Air pressure on a single vane has to become torque at a shaft. Datum: the chamber's floor, with the vane at 0°.

- Chamber: 34 mm bore, 37.5 high. Rubber lips will be moulded over the vane, and a rubber flare of 17.8 mm round each end of the hub.
- A fixed divider seal rubs on the flares and, between them, on a 13 mm hub, anywhere from 70° to 170° off the vane.
- Bearings of 8 mm bore, with inner rings at −0.5 to −4.5 and 38 to 42; 440 N on each. O-rings seal the shaft beyond them.
- Output: a hole with flats 3 mm (at 105°) and 2 mm (at 285°) from the axis, between −23.8 and −13.6. It must slide on, one way only, and pass 4.5 N m.
- Rear: a magnet holder at 50 to 59, fixed by a set screw at 53.5, at 50°.
- 10 million strokes on unlubricated air. Yearly need: 1,500.

A blade on one side of a slim shaft wastes bar: 32 mm stock, 77.5 mm long, weighs 490 g and mostly becomes chips. So the blank is drop forged in C45, flat in the vane's plane.

The vane is 3.5 mm thick and reaches 15.8 mm, which leaves 1.2 mm for rubber at its edge. At 1 MPa its 9.5 mm overhang bends at about 45 / (3.5²/6) = 22 MPa.

Journals are ground to 7.99 mm. Shoulders of 10 mm stop 0.1 mm short of each inner ring, so the rotor has 0.2 mm of end play. The forged core is 15 mm, and a 13 mm land is milled and polished where the divider seal runs.

The drive flats lie 2.97 and 1.97 mm from the axis. That is 0.06 mm of play, and the unequal pair fits one way only. Their ends and the shaft tips are sloped to lead into the O-rings. A third flat, 3.5 mm from the axis, takes the set screw.

The part in CadQuery (millimetres):

```python
"""Vane shaft."""

import math
import cadquery as cq

EDGE = 0.3
LEAD_IN = 0.5
DRIVE_FLATS = (3, 2)  # the output hole's, from the axis, at 105 and 285 degrees from the vane: unequal, so that the shaft goes in one way only
DRIVE_PLAY = 0.06
HOUSING_H = 23
HUB_D = 13
CHAMBER_LOW = 21
CHAMBER_HIGH = 16.5
CHAMBER_L = CHAMBER_LOW + CHAMBER_HIGH
VANE_ANGLE = -15  # at one end of the swing, from the same zero as the flats' 90, 270 and REAR_FLAT_ANGLE; the mould's seam, opposite the vane, stays 10 degrees short of the divider
SHAFT_D, SHAFT_OUT = 8, 13
JOURNAL_D = SHAFT_D - 0.01  # the middle of g6
TIP_W, TIP_L, RAMP_ANGLE = 0.4, 1.1, 30  # the tips and the ends of the flats lead into the O-rings
SHAFT_DOWN, DRIVE_FLAT_L, END_PLAY = 20.5, 8, 0.1
ABUTMENT_D, CORE_D, CORE_INSET = 10, 15, 0.3  # on the inner rings, and as forged
LAND_AT, LAND_CUTTER_D, LAND_FROM = 1.5, 20, 48  # the divider's seal runs on bare steel, from this angle off the vane
VANE_R, VANE_T, VANE_INSET = 15.8, 3.5, 1.2
REAR_FLAT, REAR_FLAT_L, REAR_FLAT_ANGLE = 3.5, 7, 35
SHAFT_UP = CHAMBER_LOW + HOUSING_H + SHAFT_OUT


def polar(r, angle):
    return r * math.cos(math.radians(angle)), r * math.sin(math.radians(angle))


def shaft_end(z, way, length):
    """One end of the vane shaft, turned from its tip to the forged core; z is the chamber's end face."""
    r, shoulder = JOURNAL_D / 2, LEAD_IN - END_PLAY
    steps = [
        (r - TIP_W, length), (r, length - TIP_L), (r, shoulder), (ABUTMENT_D / 2, shoulder),
        (ABUTMENT_D / 2 + EDGE, -CORE_INSET), (CORE_D / 2, -CORE_INSET),
    ]
    return [(radius, z + way * out) for radius, out in steps]


SHAFT_LOW_END, SHAFT_HIGH_END = shaft_end(0, -1, SHAFT_DOWN), shaft_end(CHAMBER_L, 1, SHAFT_UP - CHAMBER_L)
SHAFT_FLATS = [
    *[(azimuth - VANE_ANGLE, distance - DRIVE_PLAY / 2, -SHAFT_DOWN, DRIVE_FLAT_L) for azimuth, distance in zip((90, 270), DRIVE_FLATS)],
    (REAR_FLAT_ANGLE - VANE_ANGLE, REAR_FLAT, SHAFT_UP, -REAR_FLAT_L),
]


def vane_blade():
    """The forged blade, with a full round edge."""
    return (
        cq.Workplane("XY", origin=(0, 0, VANE_INSET))
        .box(VANE_R, VANE_T, CHAMBER_L - 2 * VANE_INSET, centered=(False, True, False))
        .edges("not <X")
        .fillet(VANE_T / 2 - 0.05)
    )


def seal_land():
    """What the cutter takes off the core, all round but for the vane: an arc-shaped slot with round ends."""
    inner, outer = HUB_D / 2, HUB_D / 2 + LAND_CUTTER_D
    x, y = polar((inner + outer) / 2, LAND_FROM)
    dx, dy = polar(LAND_CUTTER_D / 2, LAND_FROM - 90)
    return (
        cq.Workplane("XY", origin=(0, 0, LAND_AT))
        .moveTo(*polar(inner, LAND_FROM))
        .threePointArc((x + dx, y + dy), polar(outer, LAND_FROM))
        .threePointArc((-outer, 0), polar(outer, -LAND_FROM))
        .threePointArc((x + dx, -y - dy), polar(inner, -LAND_FROM))
        .threePointArc((-inner, 0), polar(inner, LAND_FROM))
        .close()
        .extrude(CHAMBER_L - 2 * LAND_AT)
    )


def shaft_flat(azimuth, distance, tip, length):
    """What a flat takes off the shaft: it starts with a lead-in if it drives, and runs out in a ramp."""
    way, out = math.copysign(1, length), SHAFT_D / 2 + LEAD_IN
    start = [(distance - 2 * LEAD_IN, -LEAD_IN), (distance, LEAD_IN)] if length > 0 else [(distance, -LEAD_IN)]
    outline = [(out, -LEAD_IN), *start, (distance, abs(length)), (out, abs(length) + (out - distance) / math.tan(math.radians(RAMP_ANGLE)))]
    return (
        cq.Workplane("XZ")
        .polyline([(r, tip + way * z) for r, z in outline])
        .close()
        .extrude(SHAFT_D, both=True)
        .rotate((0, 0, 0), (0, 0, 1), azimuth)
    )


shaft = (
    cq.Workplane("XZ")
    .polyline([(0, -SHAFT_DOWN), *SHAFT_LOW_END, *SHAFT_HIGH_END[::-1], (0, SHAFT_UP)])
    .close()
    .revolve(360, (0, 0, 0), (0, 1, 0))
    .union(vane_blade())
    .cut(seal_land())  # the land for the divider's seal
)
for flat in SHAFT_FLATS:  # two drive the lever, and one takes the magnet lever's set screw
    shaft = shaft.cut(shaft_flat(*flat))

result = shaft
```
